A tray with two batteries, 2.8 kg in all, hangs from a drone's frame plate on four of these parts. 240 are needed a year. Datum: the part's own axis, z = 0 on the tray's upper face.

- The frame plate's underside is at z = 55. A fixed M3 stud sticks 4 mm out of it.
- The tray is 2 mm thick; an M3 × 10 screw with thread lock comes up through it, and is undone whenever the tray comes out.
- The batteries' ends lie 6.5 to 9.5 mm from the axis. A foam tube with a 7.8 mm bore, stretched over the part, cushions them.
- When the aircraft's parachute opens, the tray pulls with nearly seven times its weight, shared by four: about 47 N each along the axis.
- Dry, inside the body.

It is a spacer with a thread at each end. Bright 6061-T6 bar of 8 mm needs no turning on its outside: a sawn length is faced, chamfered, tapped and milled with six flats, one end after the other, with the same program. The flats of the two ends needn't line up.

The 8 mm suits both neighbours. It stretches the foam tube's 7.8 mm bore enough to hold it, and leaves the foam its room before the longest battery. It also leaves 2.5 mm of metal round an M3 thread, and 2 mm at the flats. The 47 N pull makes about 1.3 MPa there.

The length, 55 mm, sets the tray's height and is the one dimension to hold closely on all four, or the tray twists.

Both threads are 10 mm deep, drilled 2 mm deeper for the tap. The tray's screw uses 8 mm, a good length for a thread in aluminium that is undone often. The stud uses 4 mm. Since both ends are alike, the part cannot be fitted the wrong way up. Chamfers of 0.6 mm, just deeper than the flats, and a broken edge where the flats end let the foam tube slide on without tearing. The program leaves that edge sharp, so the order must ask for it to be broken after milling.

On a plain round part a spanner finds no hold. The tray's screw is locked over 8 mm of thread and the stud holds over only 4 mm, so undoing the screw could turn such a part loose on its stud. Each end therefore has six milled flats, 7 mm across and 6 mm long, by which a spanner holds it with the foam tube pushed aside.

Two flats would not do. The part stops on its stud at any angle, so they could face the battery. The longest one leaves 3 mm there, and a spanner's jaw takes about 5 mm. With six flats the spanner can always come in from the side away from the battery, at most 30° askew.

The part in CadQuery (millimetres):

```python
"""Tray pillar."""

import math

import cadquery as cq

PITCH = {2: 0.4, 2.5: 0.45, 3: 0.5, 4: 0.7, 6: 0.75, 8: 1.25, 10: 1.5, 12: 0.75}  # thread pitch by diameter; M6 and M12 are fine threads
SHEET = 2
ROOT_Z = 167
BLOCK_H = 30
BLOCK_Z = ROOT_Z - BLOCK_H / 2
LOWER_Z = BLOCK_Z - SHEET
TRAY_Z = 93
PILLAR_D = 8
PILLAR_THREAD = 10
PILLAR_CHAMFER = 0.6  # just deeper than the flats
PILLAR_FLATS = (7, 6)  # for a spanner at each end: size across and length
PILLAR_L = LOWER_Z - TRAY_Z - SHEET


def tap_holes(body, ends, thread, depth):
    """Blind threads in the middle of each end face, drilled four pitches deeper."""
    for end in ends:
        body = (
            body.faces(end)
            .workplane(origin=(0, 0, 0))
            .cboreHole(thread - PITCH[thread], thread, depth, depth + 4 * PITCH[thread])
        )
    return body


pillar = cq.Workplane("XY").circle(PILLAR_D / 2).extrude(PILLAR_L)
pillar = pillar.edges("%CIRCLE").chamfer(PILLAR_CHAMFER)
for z in (0, PILLAR_L - PILLAR_FLATS[1]):  # six flats at each end
    flats = (
        cq.Workplane("XY", origin=(0, 0, z))
        .circle(PILLAR_D)
        .polygon(6, PILLAR_FLATS[0] / math.cos(math.pi / 6))
        .extrude(PILLAR_FLATS[1])
    )
    pillar = pillar.cut(flats)
pillar = tap_holes(pillar, ("<Z", ">Z"), 3, PILLAR_THREAD)

result = pillar
```
